The last axis of a robot wrist is driven through a shaft that needs 1.0 N m and 6,300 rpm, while its motor gives 1.27 N m and 6,000 rpm on a 30-tooth pulley. Give that shaft its pulley for a 9 mm wide HTD belt of 5 mm pitch: the seat is 14 mm in diameter and 25 mm long with a 5 x 5 x 18 key, and from its free end the belt's middle runs 8.25 mm inward and a cover stands 4 mm outward. The belt spans 394 mm, so it must be guided on both edges, on the inner one by a loose ring pressed on; 400 a year are needed.

The shaft must run faster than the motor, so this pulley has fewer teeth than the other. Speed allows 30 × 6,000/6,300 = 28.6, so 28 teeth at most, and torque asks for 1.0/1.27 × 30 = 23.6, so 24 at least. It gets 25.

It is turned from 6061 bar, with milled grooves and a keyway. A fixed rim of 46 mm lies flush with the shaft's end, where only 4 mm is free. The grooves are open on the inner side, so a long 3 mm end mill can cut them from there, along the axis and up to the rim.

A 28 mm hub follows, 9 mm long. It seats the loose ring and holds an M4 set screw a quarter turn from the keyway, where the wall is whole. In all the pulley is 22.5 mm long, and the 25 mm seat carries it fully.

The part in CadQuery (millimetres):

```python
"""Twist pulley."""

import math
import cadquery as cq

SHAFT = 14
KEY = (5, 5)  # DIN 6885: width, height
BELT_PITCH = 5
CORD_OFFSET = 0.57
PULLEY_TEETH = 25
PULLEY_FLANGE, PULLEY_FACE, PULLEY_HUB = 3, 10.5, (28, 9)
GROOVE_DEPTH, GROOVE_R, GROOVE_FLANK, GROOVE_TIP = 2.16, 1.6, 6, 0.5  # the HTD 5M groove: round floor, open flanks, rounded tips
EDGE = 0.3
SET_SCREW = 4


def polar(r, angle, centre=(0, 0)):
    return centre[0] + r * math.cos(math.radians(angle)), centre[1] + r * math.sin(math.radians(angle))


def pitch_d(teeth):
    return teeth * BELT_PITCH / math.pi


def keyway_reach(shaft, key):
    return shaft / 2 + round(0.4 * key[1] + 0.3, 1)


def pulley_d(teeth):
    return round(pitch_d(teeth) - 2 * CORD_OFFSET, 2)


def groove_side(teeth):
    """One side of the groove that lies along x: the centres of its floor and of the tip beside it, the way square to the flank between them, and the angle at which the tip meets the rim."""
    rim, normal = pulley_d(teeth) / 2, 90 + GROOVE_FLANK
    floor = rim - GROOVE_DEPTH + GROOVE_R, 0
    start = polar(GROOVE_R + GROOVE_TIP, normal, floor)
    way = polar(1, GROOVE_FLANK)
    along = start[0] * way[0] + start[1] * way[1]
    tip = polar(math.sqrt(along**2 + (rim - GROOVE_TIP) ** 2 - math.hypot(*start) ** 2) - along, GROOVE_FLANK, start)
    return floor, tip, normal, math.degrees(math.atan2(tip[1], tip[0]))


HUB_END = PULLEY_FLANGE + PULLEY_FACE + PULLEY_HUB[1]


def flange_d(teeth):
    return round(pitch_d(teeth)) + 6


teeth = PULLEY_TEETH
start = PULLEY_FLANGE
face_end = PULLEY_FLANGE + PULLEY_FACE
flange_r, rim_r, hub_r, bore_r = flange_d(teeth) / 2, pulley_d(teeth) / 2, PULLEY_HUB[0] / 2, SHAFT / 2

# The half section (r, z), with its outer corners chamfered
section = [
    (bore_r + EDGE, 0),
    (flange_r - EDGE, 0),
    (flange_r, EDGE),
    (flange_r, start - EDGE),
    (flange_r - EDGE, start),
    (rim_r, start),
    (rim_r, face_end - EDGE),
    (rim_r - EDGE, face_end),
    (hub_r, face_end),
    (hub_r, HUB_END - EDGE),
    (hub_r - EDGE, HUB_END),
    (bore_r + EDGE, HUB_END),
    (bore_r, HUB_END - EDGE),
    (bore_r, EDGE),
]
wheel = cq.Workplane("XZ").polyline(section).close().revolve(360, (0, 0, 0), (0, 1, 0))

# Belt grooves
floor, tip, normal, meets = groove_side(teeth)
outer = polar(GROOVE_TIP + 1, meets, tip)
rim = polar(GROOVE_TIP, meets, tip)
tip_mid = polar(GROOVE_TIP, (meets + normal - 180) / 2, tip)
flank_out = polar(-GROOVE_TIP, normal, tip)
flank_in = polar(GROOVE_R, normal, floor)


def across(p):
    return p[0], -p[1]


groove = (
    cq.Workplane("XY", origin=(0, 0, start))
    .moveTo(*outer)
    .lineTo(*rim)
    .threePointArc(tip_mid, flank_out)
    .lineTo(*flank_in)
    .threePointArc(polar(-GROOVE_R, 0, floor), across(flank_in))
    .lineTo(*across(flank_out))
    .threePointArc(across(tip_mid), across(rim))
    .lineTo(*across(outer))
    .close()
    .extrude(PULLEY_FACE + 1)
)
grooves = cq.Workplane("XY").polarArray(0, 0, 360, teeth).eachpoint(lambda place: groove.val().moved(place))
wheel = wheel.cut(grooves)

# A DIN 6885 keyway in the hub, on its +x side
keyway = cq.Workplane("XY", origin=(0, 0, -1)).box(
    keyway_reach(SHAFT, KEY), KEY[0], HUB_END + 2, centered=(False, True, False)
)
wheel = wheel.cut(keyway)

# Set screw
set_screw = (
    cq.Workplane("XZ", origin=(0, hub_r + 0.5, HUB_END - PULLEY_HUB[1] / 2))
    .circle(SET_SCREW / 2)
    .extrude(hub_r - 4 + 0.5)
)
wheel = wheel.cut(set_screw)

result = wheel
```
